This is the outer insulation of a 126 kV arrester for coastal and industrial sites, 2,000 a year. It must seal the core for 30 years, from -45 to +60 °C, and give 3,906 mm of creepage.

The core is 1,143 mm long. Heights run from its lower face. Each end is an aluminium fitting, 76 mm high. Its outer 10 mm are 110 mm across and stay bare; the rest is 102 mm. Between the fittings stand a 64 mm column and eight 9.9 mm rods on a 76 mm circle. Two 92 mm metal discs lie at 406 and 771 mm, each 5 mm thick. The column ends at 1,062 mm; four aluminium packings, 20 by 16 mm and 5 mm thick, stand on a 40 mm circle between it and the upper fitting. Rod ends open into a ring groove in each outer face, 16 mm wide and 4 mm deep, reached through four 8 mm holes. The discs have the same four holes.

No air may remain beside the column. Rain must not run in a sheet from edge to edge.

Silicone stays water-repellent outdoors and bonds to a primed core. It is injected round the core in an evacuated tool, so it fills the gaps beside the column, runs through the 8 mm holes and seals the rod ends in the grooves.

The trunk is 110 mm across, flush with the rims on which the tool shuts. That puts 4 mm over the fittings and 12 mm over the rods.

Twenty sheds of 210 mm at 56 mm pitch give only about 2,910 mm of creepage. Nineteen more of 184 mm between them raise it to about 4,140 mm. Being smaller, they let drips from the large edges fall 13 mm clear.

The sheds slope 12° on top to drain and 5° underneath, so they thin towards the edge and can flex out of the lengthwise-split tool. Tips have a 1.5 mm radius; roots have 4 mm below and 9 mm above. Both disc rims lie level with a shed's root, where the silicone is thickest.

CAD program (CadQuery, mm):

```python
"""Housing."""

from math import cos, radians, sin, tan
import cadquery as cq

RODS = 8
ROD_R = 38
ROD_D = 9.9
STRETCH = 4  # the rods are the column's spring: 100 kN new, 77 kN settled and cold; 64 kN keep the blocks shut
FLOWS, FLOW_D = 4, 8
TRUNK_D, RIM_H = 110, 10
FITTING_D, FITTING_H = 102, 76
GROOVE_W, GROOVE_H = 16, 4  # silicone fills it and seals the rod ends
FIELD_R = 3  # eases the field at the buried edge
BLOCK_D, BLOCK_H, END_BLOCKS, MIDDLE_BLOCKS = 64, 40, 6, 9  # 21 blocks: 96 kV rated, 252 kV residual at 10 kA
SPACER_H = 44
SHIM_T, SHIMS = 1, 2  # blocks are picked in sets within 4 of length; none to four shims at each end bring that to 0.5
DISC_D = 92
DISC_T = 5
DISC_EDGE_R = 2
PACKING_R, PACKING_L, PACKING_W = 20, 20, 16  # pass between the rods; 1280 mm2 carry clamp and current
PACKING_T = STRETCH + 1  # 1 more than the stretch, as the rods' anchors bed in and the column shortens
HEIGHTS = {"Varistor": BLOCK_H, "Spacer": SPACER_H, "Shim": SHIM_T, "Stabilising disc": DISC_T}
STACK = ["Spacer", *SHIMS * ["Shim"], *END_BLOCKS * ["Varistor"], "Spacer", "Stabilising disc",
         *MIDDLE_BLOCKS * ["Varistor"], "Stabilising disc", *END_BLOCKS * ["Varistor"], *SHIMS * ["Shim"], "Spacer"]
SHEDS, SHED_PITCH, SHED_Z, SMALL_ABOVE = 20, 56, 37, 30
LARGE_D, SMALL_D = 210, 184
TOP_SLOPE, TIP_R, ROOT_R, BLEND_R = 12, 1.5, 4, 9
UNDER_SLOPE = 5
*LEVELS, PACKING_Z = [FITTING_H + sum(HEIGHTS[name] for name in STACK[:i]) for i in range(len(STACK) + 1)]
DISC_ZS = [z for z, name in zip(LEVELS, STACK) if name == "Stabilising disc"]
CORE_H = PACKING_Z + PACKING_T + FITTING_H
ROD_L = CORE_H - 2 * GROOVE_H


def shed(profile, diameter, z):
    """Continue the profile up the trunk and round one shed, with the centre of its round tip at height z."""
    under, top = radians(UNDER_SLOPE), radians(TOP_SLOPE)
    tip_x = diameter / 2 - TIP_R
    root_x, blend_x = TRUNK_D / 2 + ROOT_R, TRUNK_D / 2 + BLEND_R
    root_z = z + (tip_x - root_x) * tan(under) - (TIP_R + ROOT_R) / cos(under)
    blend_z = z + (tip_x - blend_x) * tan(top) + (TIP_R + BLEND_R) / cos(top)
    return (
        profile
        .lineTo(TRUNK_D / 2, root_z)
        .tangentArcPoint((root_x + ROOT_R * sin(under), root_z + ROOT_R * cos(under)), relative=False)
        .lineTo(tip_x - TIP_R * sin(under), z - TIP_R * cos(under))
        .tangentArcPoint((tip_x + TIP_R * sin(top), z + TIP_R * cos(top)), relative=False)
        .lineTo(blend_x - BLEND_R * sin(top), blend_z - BLEND_R * cos(top))
        .tangentArcPoint((TRUNK_D / 2, blend_z), relative=False)
    )


def fitting_body():
    return cq.Workplane("XY").circle(FITTING_D / 2).extrude(FITTING_H).faces(">Z").edges().fillet(FIELD_R)


def disc_body():
    return cq.Workplane("XY").circle(DISC_D / 2).extrude(DISC_T).edges("%CIRCLE").fillet(DISC_EDGE_R)


body, disc = fitting_body(), disc_body()

profile = cq.Workplane("XZ").moveTo(0, RIM_H).lineTo(TRUNK_D / 2, RIM_H)
for i in range(SHEDS):
    profile = shed(profile, LARGE_D, SHED_Z + i * SHED_PITCH)
    if i < SHEDS - 1:
        profile = shed(profile, SMALL_D, SHED_Z + SMALL_ABOVE + i * SHED_PITCH)
housing = (
    profile
    .lineTo(TRUNK_D / 2, CORE_H - RIM_H)
    .lineTo(0, CORE_H - RIM_H)
    .close()
    .revolve(360, (0, 0, 0), (0, 1, 0))
)

# room of the core; the silicone also fills the chamfers and hole clearances
housing = housing.cut(cq.Workplane("XY").circle(BLOCK_D / 2).extrude(PACKING_Z))
housing = housing.cut(body)
housing = housing.cut(body.rotate((0, 0, 0), (1, 0, 0), 180).translate((0, 0, CORE_H)))
for z in DISC_ZS:
    housing = housing.cut(disc.translate((0, 0, z)))

packings = (
    cq.Workplane("XY", origin=(0, 0, PACKING_Z))
    .polarArray(PACKING_R, -180 / RODS, 360, RODS // 2)
    .rect(PACKING_L, PACKING_W)
    .extrude(PACKING_T)
)
rods = (
    cq.Workplane("XY", origin=(0, 0, GROOVE_H))
    .polarArray(ROD_R, 0, 360, RODS)
    .circle(ROD_D / 2)
    .extrude(ROD_L)
)
housing = housing.cut(packings).cut(rods)

# silicone runs through the flow holes into the seal grooves
flows = (
    cq.Workplane("XY", origin=(0, 0, GROOVE_H))
    .polarArray(ROD_R, 180 / RODS, 360, FLOWS)
    .circle(FLOW_D / 2)
    .extrude(ROD_L)
)
housing = housing.union(flows)
for z in (0, CORE_H - GROOVE_H):
    groove = (
        cq.Workplane("XY", origin=(0, 0, z))
        .circle(ROD_R + GROOVE_W / 2)
        .circle(ROD_R - GROOVE_W / 2)
        .extrude(GROOVE_H)
    )
    housing = housing.union(groove)

result = housing
```
